A servo motor turns a robot's column through this gear, running in grease at up to 3,000 rpm with a peak torque of 14.3 N m. It meshes with a 78-tooth spur gear of module 1.5 and 20° pressure angle, at 81.75 mm centre distance. Measured from the motor's flange, that gear's teeth lie between 41 and 55 mm.

The motor shaft is 19 mm in diameter, from a shoulder at 6 mm to its end at 55 mm, with a 6 mm wide key and an M6 thread in the end. The part must pass a 56 mm bore when the motor is fitted. Backlash shifts the robot's hand, so keep it small, but centres, fits and heat treatment may together close the mesh by 0.1 mm radially. 300 are needed a year.

Centre distance and module leave one tooth count: 2 × 81.75 / 1.5 − 78 = 31. The tip diameter is 49.5 mm, which passes the 56 mm bore. Peak torque gives 14.3 / 0.02325 = 615 N at the teeth. They reverse all day, so I use 16MnCr5, hobbed and case-hardened, with the bore ground last.

The teeth run from 40 to 56 mm, 1 mm past the mating gear on each side. Behind them a 35 mm hub reaches back to the shaft's shoulder. The far end stands 1 mm beyond the shaft, so a disc under the end screw clamps the pinion and not the shaft. The keyway is broached and leaves 5.2 mm of hub above it.

I cut the teeth 0.09 mm thin. Closing the centres by 0.1 mm takes 2 × 0.1 × tan 20° = 0.07 mm, so the mesh cannot bind.

The part in CadQuery (millimetres):

```python
"""J1 pinion."""

from math import acos, cos, degrees, pi, radians, sin, tan
import cadquery as cq


def polar(r, angle):
    return r * cos(radians(angle)), r * sin(radians(angle))


J1_SHAFT = 19
J1_KEY = (6, 25, 38)  # DIN 6885 A: width, length, middle from the flange
INPUT_HUB = 35
MODULE = 1.5
PINION_TEETH = 31
BACKLASH, PINION_BACKLASH = 0.025, 0.09  # off the bought gears and off the pinion; the J1 mesh keeps 0.04 when quench, fits and centres take 0.1 radially
PINION_FROM, PINION_TEETH_FROM, PINION_TO = 6, 40, 56  # from the motor's flange


def turned(profile):
    """A profile of (diameter, z), revolved."""
    return cq.Workplane("XZ").polyline([(d / 2, z) for d, z in profile]).close().revolve(360, (0, 0, 0), (0, 1, 0))


PINION_D = MODULE * (PINION_TEETH + 2)
PINION = [(J1_SHAFT + 0.6, PINION_TO), (PINION_D - 1, PINION_TO), (PINION_D, PINION_TO - 0.5), (PINION_D, PINION_TEETH_FROM), (INPUT_HUB, PINION_TEETH_FROM), (INPUT_HUB, PINION_FROM + 1),
          (INPUT_HUB - 2, PINION_FROM), (J1_SHAFT + 1, PINION_FROM), (J1_SHAFT, PINION_FROM + 0.5), (J1_SHAFT, PINION_TO - 0.3)]
KEYWAY_DEEP = {5: (3, 2.3), 6: (3.5, 2.8)}  # DIN 6885: in the shaft, in the hub


def gear_outline(teeth, module, backlash=BACKLASH):
    """Involute teeth of 20 degrees, the first on +x."""
    pitch = module * teeth / 2
    base, root, tip = pitch * cos(radians(20)), pitch - 1.25 * module, pitch + module

    def flank(r, tooth, side):
        roll = acos(min(base / r, 1))
        half = (pi * module / 2 - backlash) / (2 * pitch) + tan(radians(20)) - radians(20) - tan(roll) + roll
        return polar(r, 360 * tooth / teeth + side * degrees(half))

    outline = cq.Workplane("XY").moveTo(*flank(root, 0, -1))
    for k in range(teeth):
        if k:
            outline = outline.lineTo(*flank(root, k, -1))
        outline = (
            outline.threePointArc(flank(pitch, k, -1), flank(tip, k, -1))
            .lineTo(*flank(tip, k, 1))
            .threePointArc(flank(pitch, k, 1), flank(root, k, 1))
        )
    return outline.close()


def hub_keyway(shaft, key, z0, z1):
    wide = key[0]
    return (
        cq.Workplane("XY", origin=(0, 0, z0))
        .box(shaft / 2 + KEYWAY_DEEP[wide][1], wide, z1 - z0, centered=(False, True, False))
    )


result = (
    gear_outline(PINION_TEETH, MODULE, PINION_BACKLASH)
    .extrude(PINION_TO + 1)
    .intersect(turned([(d + 0.1 * (d == PINION_D), z) for d, z in PINION]))
    .cut(hub_keyway(J1_SHAFT, J1_KEY, 0, PINION_TO + 1))
)
```
